At the tip of a fast arm, this part holds an optical disc by vacuum on three oval cups, 14 x 7 x 8 mm with 3 mm deep push-on bores (oval, 4.2 x 2.8 mm, behind a 1.5 mm high bead with a 2.4 mm round mouth), which may touch it only inside a 40 mm diameter, while the disc's 5 mm sprue enters from the front, amid the cups, and later leaves to one side along a centre line. From the sprue's centre, back along that line and then across it, two jaws turn on M2 shoulder screws with 5 mm heads at 9.3, ±5.45 mm, an air cylinder 14.8 mm wide is screwed on from behind with M2 screws at 28, ±5.4 mm, and its 3.6 mm piston nose must be stopped at 16.3 mm, 4.2 mm above the face on which jaws and cylinder stand; the jaws' fingers rise 10 mm from that face and must stay behind the disc. The arm holds it from behind with M3 screws at 52.1, -10.5 and 47.5, 7.9 mm, which pass through it into a tapped tube clamp on its front, and 3 mm dowels at 41.2, 8.2 and 46.6, -13.1 mm, vacuum and blow-off come through M5 fittings, and 150 are needed a year.

The sprue must get out sideways from the middle, so the head is a fork 36 mm wide with a 9 mm slot. One cup stands on each prong and the third behind the slot. Together they reach a diameter of about 36 mm.

The plate is 12 mm thick at the prongs. A channel 16.4 mm wide is cut down to 6 mm for jaws and cylinder, so the cup lips stand 14 mm above its floor and the 10 mm fingers stay behind the disc. A small post left in the channel carries the third cup and stops the piston's nose.

The cups need no tubes of their own. A 2.5 mm gallery runs along each prong, and a 2.8 mm cross hole joins them to the third cup and the vacuum port. M3 plugs close the prong tips. The blow-off port enters one prong from behind.

The cups sit on oval stems, so they cannot turn. All this is milled from one piece of 6061, then anodised.

CAD program (CadQuery, mm):

```python
"""Head.

Z starts at its back, X and Y at the sprue's centre. The centre line along which the sprue leaves is turned from X by FORK_TURN.
"""

import math
import cadquery as cq

FORK_TURN = -14
HEAD_FLOOR, HEAD_T, FORK_TIP, FORK_W, JAW_WAY, SPRUE_WAY = 6, 12, -10, 36, 16.4, 9
RIB_SLOPE = (16, 31)  # the ribs run out between these
TANG = [(29, 3), (52.5, 3), (52.5, -29.5), (30, -29.5), (20, -21)]
WAIST_AT, WAIST_R = (25, -28), 10  # the neck between fork and tang is blended on both edges
HEAD_DOWELS, HEAD_DOWEL = [(42, -2), (42, -24)], 3  # they locate the head on the arm
CUPS = [(-1.5, 13.4), (-1.5, -13.4), (13.8, 0)]
STEM = (3, 3, 1.6)
CUP_POST, STEM_NECK = (5, 4.4), (2.6, 1.5)  # each cup's bead snaps into the neck of its stem
STEM_L = 4.4
CUP_TURNS = (0, 0, 90)
GALLERY_Z, HEAD_GALLERY, CROSS_GALLERY, RELEASE_PORT_U = 3.8, 2.5, 2.8, 7
TUBE_CLAMP_AT = (48, -13.3)
HEAD_SCREW_PITCH = 19
CYLINDER_U = 23.5
CYLINDER_SCREW = (4.5, 5.4)
JAW_PIVOT = (9.3, 5.45)
JAW_SCREW = (2, 3.8)
PITCH = {2: 0.4, 2.5: 0.45, 3: 0.5, 4: 0.7, 5: 0.8, 6: 1, 8: 1.25, 10: 1.5}
CLEARANCE = {2: 2.4, 2.5: 2.9, 3: 3.4, 4: 4.5, 5: 5.5, 6: 6.6, 8: 9}
DOWEL_FIT = 0.02  # under size where a dowel is pressed, over size where it slips
UP = (0, 0, 1)
DOWN = (0, 0, -1)
NEAR = (0, -1, 0)


def tapped(size, depth, out, points, through=False):
    return "tap", size, depth, out, points, through


def drilled(d, depth, out, points, through=True):
    return "drill", d, depth, out, points, through


def reamed(d, depth, out, points, through=False):
    return "ream", d, depth, out, points, through


def pilot(kind, d, depth):
    """Diameter and depth of the drill that makes these holes, or opens them for the tap or reamer."""
    if kind == "tap":
        drill = d - PITCH[d]
        return round(drill, 2 if drill < 3 else 1), depth + 2 * PITCH[d]
    if kind == "ream":
        return round(d - 0.2, 1), depth + 1
    return d, depth


def turned(outline):
    """A solid of revolution about Z from (radius, z) corners."""
    return cq.Workplane("XZ").polyline(outline).close().revolve(360, (0, 0), (0, 1))


def cut_holes(piece, table):
    """Cuts a table of holes into the piece."""
    for kind, d, depth, out, points, through in table:
        wall = [(0, 1), (d / 2, 1), (d / 2, -depth)]
        if through:
            wall.append((0, -depth))
        else:
            drill, drill_depth = pilot(kind, d, depth)
            if kind != "drill":
                wall += [(drill / 2, -depth), (drill / 2, -drill_depth)]
            wall.append((0, -drill_depth - drill / 2 / math.tan(math.radians(59))))
        tool = turned(wall).val()
        for point in points:
            piece = piece.cut(cq.Workplane(obj=tool.moved(cq.Plane(point, normal=out).location)))
    return piece


def polar(r, angle):
    return r * math.cos(math.radians(angle)), r * math.sin(math.radians(angle))


def level(points, z):
    return [(x, y, z) for x, y in points]


def shifted(points, by):
    return [(x + by[0], y + by[1]) for x, y in points]


def uv(u, v):
    """A point of the head, from its place along and across the fork."""
    c, s = polar(1, FORK_TURN)
    return u * c - v * s, u * s + v * c


HEAD_SCREWS = shifted([(0, side * HEAD_SCREW_PITCH / 2) for side in (-1, 1)], TUBE_CLAMP_AT)
FORK_BACK = (*uv(-1, 0), 0)
VACUUM_PORT = (uv(*CUPS[2])[0], TANG[-1][1], GALLERY_Z)
FORK_SLANT = math.tan(math.radians(-FORK_TURN))
CROSSINGS = [CUPS[2][0] - v * FORK_SLANT for _, v in CUPS[:2]]  # where the cross gallery meets each prong's
PLUGS = [(*uv(FORK_TIP, v), GALLERY_Z) for _, v in CUPS[:2]]
CYLINDER_SCREWS = [uv(CYLINDER_U + CYLINDER_SCREW[0], side * CYLINDER_SCREW[1]) for side in (-1, 1)]
JAW_SCREWS = [uv(JAW_PIVOT[0], side * JAW_PIVOT[1]) for side in (1, -1)]
HEAD_HOLES = [
    drilled(STEM[2], HEAD_T + STEM[1] - GALLERY_Z, UP, level([uv(*cup) for cup in CUPS], HEAD_T + STEM[1]), False),
    tapped(JAW_SCREW[0], HEAD_FLOOR, UP, level(JAW_SCREWS, HEAD_FLOOR), True),
    drilled(CLEARANCE[3], HEAD_FLOOR, UP, level(HEAD_SCREWS, HEAD_FLOOR)),
    drilled(CLEARANCE[2], HEAD_FLOOR, UP, level(CYLINDER_SCREWS, HEAD_FLOOR)),
    tapped(5, 4.3, DOWN, [(*uv(RELEASE_PORT_U, CUPS[1][1]), 0)]),  # M5 air ports
    tapped(5, 4.3, NEAR, [VACUUM_PORT]),
    drilled(CROSS_GALLERY, uv(CROSSINGS[0], CUPS[0][1])[1] - VACUUM_PORT[1], NEAR, [VACUUM_PORT], False),
    drilled(HEAD_GALLERY, CROSSINGS[0] - FORK_TIP, FORK_BACK, PLUGS[:1], False),
    drilled(HEAD_GALLERY, CROSSINGS[1] - FORK_TIP - 2, FORK_BACK, PLUGS[1:], False),
    reamed(HEAD_DOWEL - DOWEL_FIT, 3.5, DOWN, level(HEAD_DOWELS, 0)),
    tapped(3, 4, FORK_BACK, PLUGS),
]


def stem():
    return (
        cq.Workplane("XY")
        .circle(STEM_NECK[0] / 2)
        .extrude(STEM_NECK[1])
        .faces(">Z")
        .workplane()
        .slot2D(STEM_L, STEM[0])
        .extrude(STEM[1] - STEM_NECK[1])
    )


def waist_reach(y):
    """Half the width of the waist's circle at this height."""
    return math.sqrt(WAIST_R**2 - (y - WAIST_AT[1]) ** 2)


half = FORK_W / 2
heel = (TANG[-1][1] - uv(0, -half)[1]) / uv(1, 0)[1]
fork = cq.Plane((0, 0, 0), (*uv(1, 0), 0), UP)
fork_side = cq.Plane((0, 0, 0), (*uv(1, 0), 0), (*uv(0, -1), 0))
tang_y, heel_y = TANG[3][1], TANG[4][1]
inner_corner = cq.selectors.NearestToPointSelector((*TANG[0], HEAD_T / 2))

head = (
    cq.Workplane("XY")
    .moveTo(WAIST_AT[0] - waist_reach(heel_y), heel_y)
    .threePointArc((WAIST_AT[0], WAIST_AT[1] + WAIST_R), (WAIST_AT[0] + waist_reach(tang_y), tang_y))
    .polyline(
        [*TANG[2::-1], *[uv(u, v) for u, v in ((10, half), (FORK_TIP, half), (FORK_TIP, -half), (heel, -half))]],
        includeCurrent=True,
    )
    .close()
    .extrude(HEAD_T)
)
head = head.edges(cq.selectors.StringSyntaxSelector("|Z") - inner_corner).fillet(2)
head = head.edges(inner_corner).fillet(WAIST_R)

# the sprue enters between the prongs
sprue_way = (
    cq.Workplane(fork).center(FORK_TIP, 0).slot2D(-2 * FORK_TIP + SPRUE_WAY, SPRUE_WAY).extrude(HEAD_T)
)
head = head.cut(sprue_way)

floor = cq.Workplane(fork).workplane(offset=HEAD_FLOOR)
post = floor.center(*CUPS[2]).rect(*CUP_POST).extrude(HEAD_T).edges("|Z").fillet(1.2)
jaw_way = cq.Workplane(fork).workplane(offset=HEAD_FLOOR).rect(200, JAW_WAY).extrude(HEAD_T).cut(post)
head = head.cut(jaw_way)

slope = (
    cq.Workplane(fork_side)
    .polyline([(RIB_SLOPE[0], HEAD_T), (RIB_SLOPE[1], HEAD_FLOOR), (100, HEAD_FLOOR), (100, HEAD_T)])
    .close()
    .extrude(100, both=True)
)
head = head.cut(slope)

for cup, turn in zip(CUPS, CUP_TURNS):
    head = head.union(stem().rotate((0, 0, 0), (0, 0, 1), FORK_TURN + turn).translate((*uv(*cup), HEAD_T)))

result = cut_holes(head, HEAD_HOLES)
```
